Output shaft and last wheel of a servo. Datum: lower end on the axis, z up; neutral points to +y. Load: 0.54 N m, plus 54 N sideways at the top.

It turns on two bearings: 4 x 8 x 2 at z = 0 to 2, held by its bore, and 6 x 10 x 3 at z = 7.8 to 10.8, held outside. End play 0.1.

At y = -6.9 a pinion drives it: 11 teeth, module 0.3, 20 degrees, shift +0.4, thinned 0.015 (mesh 0.025), from z = 1.8. A wheel 9.8 across turns on that axis, z = 5.15 to 6.65.

Stop posts have flat faces at y = -1, x = 3.4 to 5.7 on either side, z = 5.05 to 6.9: stop at 90 degrees each way. A key, 4.2 x 2.8 x 1.4, sits from z = 2.2 and turns the potentiometer. It must slide axially, yet have no slack in turning: four crush ribs on its long sides make it 2.95 wide.

Arms above z = 10.8: V spline, 25 teeth, 5.9/5.4, 4 high, M2.5 screw. 20,000 a year.

Spline, teeth, lug and key pocket in one small steel piece point to metal injection moulding. I take stainless 420, which can be hardened: the wheel's teeth are induction hardened. Both bearing seats are turned and the thread is tapped after sintering.

The centres give 35 teeth. They are 3 wide, z = 1.8 to 4.8.

The neighbouring wheel comes within 2.0 of the axis, so the shaft is necked to 3.6 there, with 0.3 fillets. At stall this sees 59 MPa of shear and about 61 MPa of bending. Above it a collar stops 0.1 short of the upper bearing and bears on its inner ring only.

The lower bearing's outer ring sits in an 8.01 recess under the wheel. The key's pocket lies above that, 2.92 wide and 1.7 deep, so the key can slide; its ribs, squeezed by 0.015 a side, take up the slack.

The stop lug is a rib 2 wide from neck to rim. At 90 degrees its side lies flat on the post. Under it the gaps between the teeth are filled solid.

The part in build123d (millimetres):

```python
"""Output gear. With stock, the blank as it is sintered: both bearing seats are still to be turned, and it has no thread."""

import math
from collections import namedtuple
from build123d import *

BOSS_Z = 30.5
LEAD_IN = 0.15
Gear = namedtuple("Gear", "module teeth shift addendum thinned")
OUTPUT_WHEEL = Gear(0.3, 35, -0.4, 1, 0.01)
PRESSURE_ANGLE = 20
DEDENDUM = 1.25
ROOT_FILLET = 0.38  # in modules, as on the basic rack of ISO 53


def tip_d(gear):
    return gear.module * (gear.teeth + 2 * (gear.shift + gear.addendum))


def root_d(gear):
    return gear.module * (gear.teeth + 2 * (gear.shift - DEDENDUM))


SLIDING = 0.01
SPLINE_TEETH, SPLINE_D, SPLINE_ROOT, SPLINE_LAND, SPLINE_GAP = 25, 5.9, 5.4, 0.15, 0.1
SPLINE_L, SPLINE_CHAMFER, SPLINE_RUN_OUT = 4, 0.4, 0.3
HORN_THREAD = 2.5
HORN_DEPTH = 4.5
HORN_DRILL = 2.05
HORN_DRILL_DEPTH = 6
OUTPUT_Z, SKIRT_D, TEETH_Z, TEETH_W, SHAFT_PLAY = 19.7, 9.3, 21.5, 3, 0.1  # the shaft has end play between its bearings
NECK_D, NECK_R, COLLAR_D, COLLAR_H, RING_RELIEF, RELIEF_H = 3.6, 0.3, 6.4, 0.8, 6.8, 0.2  # the neighbouring wheel passes the neck
LUG_W, LUG_Z, STOP_TEETH = 2, 26.3, (7, 11)  # the wheel is solid between these teeth, under the stop lug
KEY_L, KEY_W, KEY_H, KEY_CORNER = 4.2, 2.8, 1.4, 0.5
KEY_PLAY = 0.06
KEY_ROOM = 0.3
KEY_END_ROOM = 0.5  # takes the vestige of the key's gate
Bearing = namedtuple("Bearing", "bore outside width inner outer track ball")
UPPER = Bearing(6, 10, 3, 6.8, 9.1, 7.8, 1.2)
LOWER = Bearing(4, 8, 2, 5.1, 6.9, 6, 1.2)
UPPER_Z = BOSS_Z - UPPER.width
KEY_Z, COLLAR_Z = OUTPUT_Z + LOWER.width + RELIEF_H, UPPER_Z - SHAFT_PLAY


def at_height(sketch, z):
    return Pos(0, 0, z) * sketch


def flank(gear):
    """Radius and half angle of a tooth at both ends of its root fillet, and at the foot, middle and tip of its involute."""
    alpha = math.radians(PRESSURE_ANGLE)
    pitch = gear.module * gear.teeth / 2
    base, root, tip = pitch * math.cos(alpha), root_d(gear) / 2, tip_d(gear) / 2
    thick = gear.module * (math.pi / 2 + 2 * gear.shift * math.tan(alpha)) - gear.thinned
    involute = lambda a: math.tan(a) - a
    half = lambda r: thick / (2 * pitch) + involute(alpha) - involute(math.acos(min(base / r, 1)))
    spread = math.asin(ROOT_FILLET * gear.module / (root + ROOT_FILLET * gear.module))
    blend = (root + ROOT_FILLET * gear.module) * math.cos(spread)
    foot = max(base, blend)
    radii = ([blend] if blend < foot else []) + [foot, (2 * foot + tip) / 3, tip]
    return [(root, math.degrees(half(blend) + spread))] + [(r, math.degrees(half(r))) for r in radii]


def polar(radius, degrees):
    return radius * math.cos(math.radians(degrees)), radius * math.sin(math.radians(degrees))


def teeth(gear):
    """Section of a spur gear with a tooth on +x."""
    side, step = flank(gear), 360 / gear.teeth
    (root, root_half), (tip, _) = side[0], side[-1]
    up, down = ([polar(r, way * a) for r, a in side] for way in (-1, 1))
    with BuildLine() as tooth:
        for way, points in ((1, up), (-1, down)):
            RadiusArc(*points[:2], way * ROOT_FILLET * gear.module)
            ThreePointArc(*points[-3:])
            if len(points) > 4:
                Line(*points[1:3])
        ThreePointArc(up[-1], (tip, 0), down[-1])
        ThreePointArc(down[0], polar(root, step / 2), polar(root, step - root_half))
    with BuildSketch() as sketch:
        make_face([edge.rotate(Axis.Z, k * step) for k in range(gear.teeth) for edge in tooth.edges()])
    return sketch.sketch


def serration():
    """Section of the spline."""
    step = 360 / SPLINE_TEETH
    land, gap = math.degrees(SPLINE_LAND / SPLINE_D), math.degrees(SPLINE_GAP / SPLINE_ROOT)
    tooth = [(SPLINE_ROOT, gap - step / 2), (SPLINE_D, -land), (SPLINE_D, land), (SPLINE_ROOT, step / 2 - gap)]
    with BuildSketch() as sketch:
        Polygon(*[polar(d / 2, k * step + angle) for k in range(SPLINE_TEETH) for d, angle in tooth], align=None)
    return sketch.sketch


def turned(profile):
    """Half section (radius, height) of a round piece."""
    with BuildSketch(Plane.XZ) as sketch:
        Polygon(*profile, align=None)
    return sketch.sketch


def end_chamfer(across, top, size=LEAD_IN):
    """Half section of what a chamfer takes off the upper ends of teeth."""
    return turned([(across / 2 - size, top), (across / 2 + size, top), (across / 2 + size, top - 2 * size)])


stock = 0.0

low, face, shoulder, boss = (z - OUTPUT_Z for z in (TEETH_Z, TEETH_Z + TEETH_W, COLLAR_Z, BOSS_Z))
top, collar, rim = boss + SPLINE_L, shoulder - COLLAR_H, tip_d(OUTPUT_WHEEL) / 2
journal, recess = (UPPER.bore - SLIDING) / 2 + stock, (LOWER.outside + SLIDING) / 2 - stock
with BuildPart() as gear:
    extrude(at_height(serration(), boss), amount=SPLINE_L)
    revolve(end_chamfer(SPLINE_D, top, SPLINE_CHAMFER), Axis.Z, mode=Mode.SUBTRACT)
    with BuildSketch(Plane.XY.offset(low)):
        Polygon((0, 0), *[polar(2 * rim, k * 360 / OUTPUT_WHEEL.teeth) for k in STOP_TEETH], align=None)
        Circle(rim, mode=Mode.INTERSECT)
        add(teeth(OUTPUT_WHEEL))
    extrude(amount=TEETH_W)
    with BuildSketch(Plane.XZ) as shaft:  # skirt, neck, collar, journal and the spline's run-out
        Polygon((0, 0), (SKIRT_D / 2, 0), (SKIRT_D / 2, face), (NECK_D / 2, face), (NECK_D / 2, collar), (COLLAR_D / 2, collar), (COLLAR_D / 2, shoulder + stock), (journal, shoulder + stock),
                (journal, boss), (SPLINE_ROOT / 2 - 0.05, boss + SPLINE_RUN_OUT), (0, boss + SPLINE_RUN_OUT), align=None)
        fillet(shaft.vertices().filter_by(lambda v: abs(v.X - NECK_D / 2) < 0.01), NECK_R)
    revolve(axis=Axis.Z)
    for reach, high in ((rim, LUG_Z - OUTPUT_Z), (COLLAR_D / 2, collar)):  # the stop lug is a rib from the neck to the rim
        with BuildSketch(Plane.XY.offset(face)):
            Rectangle(LUG_W, 2 * rim, align=(Align.CENTER, Align.MIN))
            Circle(reach, mode=Mode.INTERSECT)
        extrude(amount=high - face)
    revolve(turned([(0, 0), (recess + LEAD_IN, 0), (recess, LEAD_IN), (recess, LOWER.width - stock), (RING_RELIEF / 2, LOWER.width - stock), (RING_RELIEF / 2, LOWER.width + RELIEF_H),
                    (0, LOWER.width + RELIEF_H)]), Axis.Z, mode=Mode.SUBTRACT)
    with BuildSketch(Plane.XY.offset(KEY_Z - OUTPUT_Z)):
        RectangleRounded(KEY_L + 2 * KEY_END_ROOM, KEY_W + 2 * KEY_PLAY, KEY_CORNER)
    extrude(amount=KEY_H + KEY_ROOM, mode=Mode.SUBTRACT)
    with Locations((0, 0, top)):
        CounterSinkHole(HORN_DRILL / 2 - stock, HORN_THREAD / 2 + LEAD_IN, HORN_DRILL_DEPTH, 90)
        if not stock:
            Hole(HORN_THREAD / 2, HORN_DEPTH)

result = gear.part
```
